- Two of these hold a 5.4 kg battery down in a mobile robot. Jolts can throw it upward with 3 g.
- Datum: the tray's top face, on the battery's middle line, mm.
- The battery is 122 wide and 140 high.
- A rubber pad, 110 × 20 and 2 thick, lies between battery and strap. It grips best when pressed by 10 to 20%.
- M4 screws with 9 mm washers go into threads at x ±75.
- A deck hangs 151 above the tray.
- The battery is changed by hand, so the strap must survive repeated removal.
- Dry interior; 4,000 a year.

At 3 g the battery pulls with 160 N, 80 N for each strap and 40 N for each leg. The foot is the weak place: 40 × 12.5 at the screw hole gives 86 MPa in a strip 20 × 1.5, which mild DC01 steel stands.

Bought strip needs no cutting of outlines. It is punched, bent four times into a hat and zinc plated.

The inside height is 141.7. Battery and pad together measure 142, so tightening the feet takes up 0.3, or 15% of the pad. Only the pad's ends are pressed, though: squeezing all 110 × 20 of solid rubber by 15% takes over 500 N, while less than 30 N bows the thin top up by 0.3. The middle stays short of the 10% for best grip. The battery is held all the same, as the strap itself stops it. The feet land on the tray, so the screws can't crush the battery.

The legs stand 0.75 off the battery's sides, which lets the strap drop over it. The top ends at 143.2, about 8 below the deck. Feet reaching to x ±84 cover the washers.

The model, in build123d:

```python
"""Battery strap. The tray's top face, the brief's datum, lies at z = 35.5."""

from build123d import *

SIDES = (1, -1)
CLEAR = {3: 3.4, 4: 4.5, 5: 5.5, 6: 6.6}
PLATE_Z = 30
PLATE_T = 4
PLATE_TOP = PLATE_Z + PLATE_T
BATTERY = (122, 196, 140)
THIN_T = 1.5
PAD_T = 2
STRAP_W = 20
STRAP_X = 75
BATTERY_Z = PLATE_TOP + THIN_T
STRAP_TOP = BATTERY_Z + BATTERY[2] + 0.85 * PAD_T


def paired(points):
    return [(s * x, y) for x, y in points for s in SIDES]


def bent(plane, points, t, width):
    """A strip bent at each inner point of its middle line, inner radius t, centred on the plane."""
    line = [Vector(p) for p in points]
    normals = [(b - a).normalized().cross(Vector(0, 0, t / 2)) for a, b in zip(line, line[1:])]
    steps = [normals[0], *((a + b) / (1 + a.dot(b) / a.dot(a)) for a, b in zip(normals, normals[1:])), normals[-1]]
    with BuildPart() as strip:
        with BuildSketch(plane) as section:
            Polygon(*[p + s for p, s in zip(line, steps)], *[p - s for p, s in zip(line, steps)][::-1], align=None)
            for before, corner, step in zip(line, line[1:-1], steps[1:]):
                inward = step if step.dot(before - corner) > 0 else -step
                fillet(section.vertices().sort_by_distance(corner + inward)[0], t)
                fillet(section.vertices().sort_by_distance(corner - inward)[0], 2 * t)
        extrude(amount=width / 2, both=True)
    return strip.part


def holes(plane, *patterns, reach=8):
    """Cutters for round holes through a wall at the plane; each pattern is a diameter and its places."""
    return [Solid.make_cylinder(d / 2, 2 * reach, Plane(plane.from_local_coords((*p, -reach)), z_dir=plane.z_dir)) for d, places in patterns
            for p in places]


def level(z):
    return Plane.XY.offset(z)


def strap_line():
    x, low, top = BATTERY[0] / 2 + THIN_T, BATTERY_Z + THIN_T / 2, STRAP_TOP + THIN_T / 2
    return [(-STRAP_X - 9, low), (-x, low), (-x, top), (x, top), (x, low), (STRAP_X + 9, low)]


with BuildPart() as strap:
    add(bent(Plane.XZ, strap_line(), THIN_T, STRAP_W))
    add(holes(level(BATTERY_Z), (CLEAR[4], paired([(STRAP_X, 0)]))), mode=Mode.SUBTRACT)

result = strap.part
```
